Design the outer ring of a sprag clutch that drives an engine's flywheel. Depths are measured from the flywheel's face, which is the floor of a 100 mm H7 recess that centres the ring, and has six M8 x 1.25 bolts on a 90 mm circle. Twenty sprags press outwards on a 70 mm track between 3.3 and 14.9 mm deep, each with 5.4 kN at cranking peaks and 15 kN in a rare kickback. A sheet retainer has a rim 75 mm across and 0.6 mm thick, which must lie below the flywheel's face with its underside 1 mm deep; its spring tabs, 70.2 mm across when free, push into the track. A side ring of 69.6 mm, whose upper face is 14.9 mm deep, must be centred by the track. The gear's web can come as near as 17 mm. The ring runs in oil at up to 8,000 rpm; 30,000 are made yearly.

Hoop tension and contact pressure rule this ring. At cranking peaks the sprags cause 20 × 5.4 / 2π = 17 kN of tension, and beside a bolt hole about 108 mm² carries it, so the average is 160 MPa. In a kickback it is about 440 MPa, and local yielding there is likely: only 1 mm of wall stands outside each thread, since bolt circle and recess are given.

16MnCr5 gives a hard case on the track over a tough core. The ring is forged, turned, drilled and tapped before hardening, with the threads masked. Track, 100 mm h6 outside and face are then ground in one holding.

It is 16 mm high, which leaves 1 mm to the gear at its nearest and still reaches past the side ring's upper edge. A recess of 76.5 mm, 1 mm deep, takes the retainer's rim. The 0.8 mm chamfer at the track's mouth leads the tabs in and clears their bend.

The part in CadQuery (millimetres):

```python
"""Outer race, standing on its gear end at z = 0; the flywheel's face lies at z = race_height, and depths run down from there."""

import cadquery as cq

race_d, track_d, race_chamfer = 100, 70, 0.5
race_height = 16
recess_d, recess_depth = 76.5, 1
mouth_chamfer = 0.8  # leads the retainer's tabs into the track, and clears their bend
bolts = 6
bolt_d = 8
bolt_circle = 90
countersink_d = 8.4

floor = race_height - recess_depth
section = [
    (track_d / 2 + mouth_chamfer, floor),
    (track_d / 2, floor - mouth_chamfer),
    (track_d / 2, race_chamfer),
    (track_d / 2 + race_chamfer, 0),
    (race_d / 2 - race_chamfer, 0),
    (race_d / 2, race_chamfer),
    (race_d / 2, race_height - race_chamfer),
    (race_d / 2 - race_chamfer, race_height),
    (recess_d / 2, race_height),
    (recess_d / 2, floor),
]

race = cq.Workplane("XZ").polyline(section).close().revolve(360, (0, 0), (0, 1))
race = (
    race.faces(">Z")
    .workplane(origin=(0, 0, race_height))
    .polarArray(bolt_circle / 2, 0, 360, bolts)
    .cskHole(bolt_d, countersink_d, 90)
)

result = race
```
